I need a ring that sets the preload of a reducer's two main bearings. It's clamped between a shoulder on the hold flange and the inner ring of the lower bearing.

All sizes are about the common axis. The seat it slips over is 120.02 mm in diameter. The shoulder is 131 mm across, and the bearing ring bears from 122 to 131 mm. The bearing's outer ring stands still, so stay inside 140 mm. The gap is nominally 1.5 mm but differs from unit to unit; the fitter measures it and wants 4 to 5 kN of preload once the screws are tight. With the arm's thrust and tilting added, the ring may see about 25 kN. It runs in grease and doesn't move against its neighbours. One goes into each unit, 4,000 a year.

Thickness is the only size that matters here, and it is settled at assembly. The ring is therefore a simple flat blank, ground on its faces to the measured gap, nominally 1.5 mm. The gap is measured with 4 to 5 kN pressing on the bearings: a ring ground to the gap of unloaded bearings would give them no preload.

For 4,000 large thin rings a year, a laser cuts them from C45 sheet without a press tool. The load is spread over the bearing's contact face, 25 kN / 1,790 mm² = 14 MPa, so the steel needs no hardening.

The outside is 131 mm, the same as the shoulder. The ring is backed over its whole width and stays 4.5 mm inside the limit set by the standing outer ring. The bore is 120.4 mm, which leaves 0.19 mm all round on the seat. It drops on by hand, yet stays centred well enough to cover the bearing's face.

CAD program (build123d, mm):

```python
"""Preload spacer."""

from build123d import *

shoulder_d = 131
spacer_bore, spacer_t = 120.4, 1.5  # ground to suit, for 4 to 5 kN of preload
outside = shoulder_d
bore = spacer_bore
thickness = spacer_t

with BuildPart() as ring:
    with BuildSketch():
        Circle(outside / 2)
        Circle(bore / 2, mode=Mode.SUBTRACT)
    extrude(amount=thickness)

result = ring.part
```
